Two ball screws in each router need a fixed end that takes thrust both ways: 120 housings a year.

- Bearings: a pair of angular contact bearings, each 20 x 42 x 12, pushed in from the machine's inner side.
- Cap on that inner side: 66 outside, 36 bore, four M5 screws on a 54 circle. It must clamp the outer rings.
- Wall: 5 mm steel with a 74.5 bore and four 7.5 holes on a 69.6 square, for M6. The housing sits on its outer face, and the cap passes through the bore.
- The screw must be set parallel to its rails by moving the housing about 0.7 each way.
- Thrust: 2.5 kN at motor stall.
- A sheet cover goes over it, 94 wide inside.

Thrust has to pass from the bearings to the wall without letting them shift, so the seat and the mounting face must be true to each other. The housing is milled from an aluminium block, with spigot and seat cut in one set-up.

The body is 86 square and 24 thick, and fits under the cover with 4 mm on each side. A 73 mm spigot, 4 long, enters the 74.5 bore and leaves 0.75 of setting each way.

The 42 mm seat is 23.5 deep and the bearing pair is 24. The pair stands 0.5 proud, so the cap presses on the rings and not on the housing.

Outward thrust meets a lip 4.5 thick with a 36 bore: 2,500 / (π x 42 x 4.5) = 4 MPa in shear. Inward thrust goes to the cap's four M5 screws, 625 N each, in threads 12 deep.

CAD program (FreeCAD, mm):

```python
"""Bearing housing. Takes the fixed bearings of X or Y. It has the face of a NEMA 34 motor, so both ends of an axis are cut alike."""

import math
import FreeCAD as App
import Part
from FreeCAD import Vector

UP = Vector(0, 0, 1)
BOTH = (-1, 1)
PITCH = {3: 0.5, 4: 0.7, 5: 0.8, 6: 1, 8: 1.25}
CLEAR = {3: 3.4, 4: 4.5, 5: 5.5, 6: 6.6, 8: 9, 12: 13.5}
LEAD_IN = 0.5
MOTOR_S = 86
MOTOR_CORNER = 6
MOTOR_PILOT = 73
MOTOR_HOLES = [(a * 34.8, b * 34.8) for a in BOTH for b in BOTH]
BIG_BEARING = (20, 42, 12)
HOUSING_T, HOUSING_SPIGOT, HOUSING_LIP = 24, 4, 36  # fixed bearing of X and Y
NIP = 0.5  # a pair of bearings stands proud of its seat, so that the cap clamps the outer rings
BIG_CAP = (66, 36, 6, 54, 5)


def circle_of(diameter, angles=(45, 135, 225, 315)):
    return [(diameter / 2 * math.cos(math.radians(a)), diameter / 2 * math.sin(math.radians(a))) for a in angles]


def drill(body, d, depth, way, spots):
    """Holes that start at the spots and run along way. One of a screw's own diameter is tapped."""
    for spot in spots:
        body = body.cut(Part.makeCylinder(d / 2, depth, Vector(*spot), way))
    return body


def tap(body, d, depth, way, spots):
    """Blind threads, drilled three pitches deeper."""
    body = drill(body, d, depth, way, spots)
    return drill(body, math.ceil(10 * (d - PITCH[d]) - 1e-6) / 10, depth + 3 * PITCH[d], way, spots)


def seat(body, d, depth, way, spot):
    """A bored seat with its lead-in."""
    body = drill(body, d, depth, way, [spot])
    return body.cut(Part.makeCone(d / 2 + LEAD_IN, d / 2, LEAD_IN, Vector(*spot), way))


h = MOTOR_S / 2
c = h - MOTOR_CORNER
corners = [(h, -c), (h, c), (c, h), (-c, h), (-h, c), (-h, -c), (-c, -h), (c, -h), (h, -c)]
square = Part.Face(Part.makePolygon([Vector(x, y, 0) for x, y in corners]))

housing = square.extrude(UP * HOUSING_T)
spigot = Part.makeCylinder(MOTOR_PILOT / 2, HOUSING_SPIGOT, Vector(0, 0, -HOUSING_SPIGOT))
housing = housing.fuse(spigot).removeSplitter()
rim = [e for e in housing.Edges if abs(e.CenterOfMass.z + HOUSING_SPIGOT) < 0.01]
housing = housing.makeChamfer(LEAD_IN, rim)
housing = seat(housing, BIG_BEARING[1], 2 * BIG_BEARING[2] - NIP, UP, (0, 0, -HOUSING_SPIGOT))
housing = drill(housing, HOUSING_LIP, HOUSING_T, UP, [(0, 0, 0)])
housing = drill(housing, CLEAR[6], HOUSING_T, UP, [(x, y, 0) for x, y in MOTOR_HOLES])
housing = tap(housing, BIG_CAP[4], 12, UP, [(x, y, -HOUSING_SPIGOT) for x, y in circle_of(BIG_CAP[3])])

result = housing
Part.show(result)
```
